The link between a robot's upper arm and forearm. It turns under the one and carries the servo that bends the other. Datum: the elbow's pin, which runs fore and aft; heights are above it.

- Above: a turned aluminium journal with a 52 mm flange, 3 mm thick, its underside at 46 mm. Four 2.9 mm tapping screws come down through it on a 38 × 22 mm rectangle.
- The upper arm's shell ends at 36 mm with a 58 mm hole. The joint turns 180°, and the gap should hide the inside.
- Servo: axis on the pin, 25 mm wide, 32 mm deep, 12 mm to one end and 33 mm to the other, four M3 case screws, two from the front and two from the rear, 21 mm above the pin and 8 mm to either side of it.
- The forearm grips both horns, 20 mm across, 20.5 mm ahead of and behind the datum, and bends 80°.
- A 3 mm lead with a 12 × 4.5 mm plug comes down through the journal to the servo; a second one leaves the servo for the forearm.
- Torque up to 2.9 N m. 240 needed a year.

Space is tightest between the forearm's two grips, 41 mm apart. The servo's 32 mm, 0.2 mm of play and a 3 mm wall on each side make 38.4 mm, which leaves 1.3 mm at each horn face.

The servo stands with its long end up and enters from below through a flared mouth. Around the pin the body is a 52 mm cylinder, so the forearm can swing about it; its underside is cut flat at 22 mm below the pin.

On top, a 56 mm neck rises into the upper arm's 58 mm hole. Under it a 64 mm disc ends at 35 mm, 1 mm below the shell, and hides the gap at any angle of twist. The journal's flange drops into a recess with 0.2 mm of play and is screwed into solid nylon.

A 14 mm wide channel beside the servo lets the 12 mm plug through. Such a channel bends round corners that no drill reaches, and sintered PA12 allows it.

CAD program (CadQuery, mm):

```python
"""Elbow. Turns under the upper arm and holds the elbow servo."""

import cadquery as cq

CLEAR = {3: 3.4, 4: 4.5, 5: 5.5, 6: 6.6, 8: 9}  # clearance holes for metric screws
PILOT = 2.3  # for 2.9 mm tapping screws in nylon
LEAD_IN = 0.5
SMALL = dict(tail=33, w=25, h=32, screws=(-21, 8))
HORN_D = 20
FORK_T = 3
HEAD_SINK = 1
PLAY = 0.2
TWIST = dict(foot=46, flange=(52, 3), screws=(38, 22), neck=56)
ELBOW_R = 26
ELBOW_DISC = (64, 30, 35)
ELBOW_BACK = 29


def servo_pocket(size, mouth):
    """A pocket that the servo enters tail first through a flared mouth, with slots for its horns and holes for its screws."""
    w, h = size["w"] + 2 * PLAY, size["h"] + 2 * PLAY
    u, v = size["screws"]
    screws = [(-v, -u), (v, -u)]
    flare = (
        cq.Workplane("XY", origin=(0, 0, 1 - mouth))
        .rect(w, h)
        .workplane(offset=-1.5)
        .rect(w + 3, h + 3)
        .loft(ruled=True)
    )
    case = cq.Workplane("XY", origin=(0, 0, -60)).rect(w, h).extrude(60 + size["tail"] + PLAY)
    horns = cq.Workplane("XZ").circle(HORN_D / 2 + 1).extrude(30, both=True)
    slots = cq.Workplane("XY").rect(HORN_D + 2, 60).extrude(-60)
    holes = cq.Workplane("XZ").pushPoints(screws).circle(CLEAR[3] / 2).extrude(30, both=True)
    heads = (
        cq.Workplane("XZ")
        .workplane(offset=size["h"] / 2 + PLAY + FORK_T - HEAD_SINK)
        .pushPoints(screws)
        .circle(6.6 / 2)
        .extrude(4)
    )
    return (
        flare.union(case)
        .union(horns)
        .union(slots)
        .union(holes)
        .union(heads)
        .union(heads.mirror("XZ"))
    )


half, (d, z0, z1) = SMALL["h"] / 2 + PLAY + FORK_T, ELBOW_DISC
neck, seat, foot, wall = TWIST["neck"] / 2, TWIST["flange"][0] / 2 + PLAY, TWIST["foot"], SMALL["w"] / 2

barrel = cq.Workplane("XZ").circle(ELBOW_R).extrude(half, both=True)
body = (
    cq.Workplane("XZ")
    .polyline([(-17, 0), (ELBOW_R, 0), (ELBOW_BACK, 20), (ELBOW_BACK, z0 + 1), (-17, z0 + 1)])
    .close()
    .extrude(half, both=True)
)
disc = (
    cq.Workplane("XZ")
    .polyline([
        (0, z0), (d / 2 - 2, z0), (d / 2, z0 + 2), (d / 2, z1), (neck, z1), (neck, foot + 2),
        (seat + LEAD_IN, foot + 2), (seat, foot + 2 - LEAD_IN), (seat, foot), (0, foot),
    ])
    .close()
    .revolve(360, (0, 0, 0), (0, 1, 0))
)
underside = cq.Workplane("XY", origin=(0, 0, -40)).rect(60, 60).extrude(18)

# the lead and its plug pass here
channel = (
    cq.Workplane("XZ")
    .polyline([
        (-2, foot + 1), (11, foot + 1), (wall + 9, z1 + 2), (wall + 9, -ELBOW_R),
        (wall - 1, -ELBOW_R), (wall - 1, z1 + 1), (-2, foot - 4),
    ])
    .close()
    .extrude(7, both=True)
)
pilots = (
    cq.Workplane("XY", origin=(0, 0, foot))
    .rarray(*TWIST["screws"], 2, 2)
    .circle(PILOT / 2)
    .extrude(-11.5)
)
back_hole = cq.Workplane("YZ", origin=(ELBOW_BACK, 0, z0 - 4)).circle(2).extrude(-10)

result = (
    barrel.union(body)
    .union(disc)
    .cut(servo_pocket(SMALL, 22))
    .cut(underside)
    .cut(channel)
    .cut(pilots)
    .cut(back_hole)
)
```
